For a motor that turns at 22,000 rpm both ways, this part carries the rotor and a pinion on a standard 2.3 mm diameter. From the motor's front face, rearward positive, two bronze bushes lie at −2 to 1.5 mm and 45.4 to 48.9 mm, the pressed-on lamination stack at 7.5 to 31.5 mm, the commutator at 35.4 to 44.4 mm, and the pinion at −15.2 to −6.1 mm with an M3 set screw at −8.6 mm. The gear pushes sideways with 16 N at −13.2 mm, stall torque is 85 mN·m, and 100,000 are made a year.

Everything that slides, grips or runs on the shaft suits one diameter, so it can be ground through, without shoulders, from end to end. Wire of 420 stainless is straightened, cut and hardened first: it resists rust without a coating and wears well in bronze.

Bending is worst at the front bush: 16 × 12.9 mm over a section modulus of 1.19 mm³ gives 173 MPa, a small part of the hardened steel's strength.

The length is 66 mm. The front end stops 0.4 mm inside the pinion, and the rear stands 2.3 mm out of its bush, which keeps the end's chamfer clear of the bearing. A flat 0.3 mm deep and 8.5 mm long takes the set screw, so that torque doesn't depend on friction; it ends within the pinion, where bending is lower. Chamfers of 0.25 mm lead the pressed parts on.

The model, in CadQuery:

```python
"""Shaft. z = 0 is its front end, 14.8 mm ahead of the motor's front face; z runs rearward."""

import cadquery as cq

SHAFT_D = 2.3  # the standard shaft of a 380/390 motor
SHAFT_L = 66
SHAFT_CHAMFER = 0.25
FLAT_L, FLAT_DEPTH = 8.5, 0.3

shaft = (
    cq.Workplane("XY")
    .circle(SHAFT_D / 2)
    .extrude(SHAFT_L)
    .edges("%CIRCLE")
    .chamfer(SHAFT_CHAMFER)
)
flat = (
    cq.Workplane("XY")
    .box(SHAFT_D, SHAFT_D, FLAT_L, centered=(False, True, False))
    .translate((SHAFT_D / 2 - FLAT_DEPTH, 0, 0))
)

result = shaft.cut(flat)
```
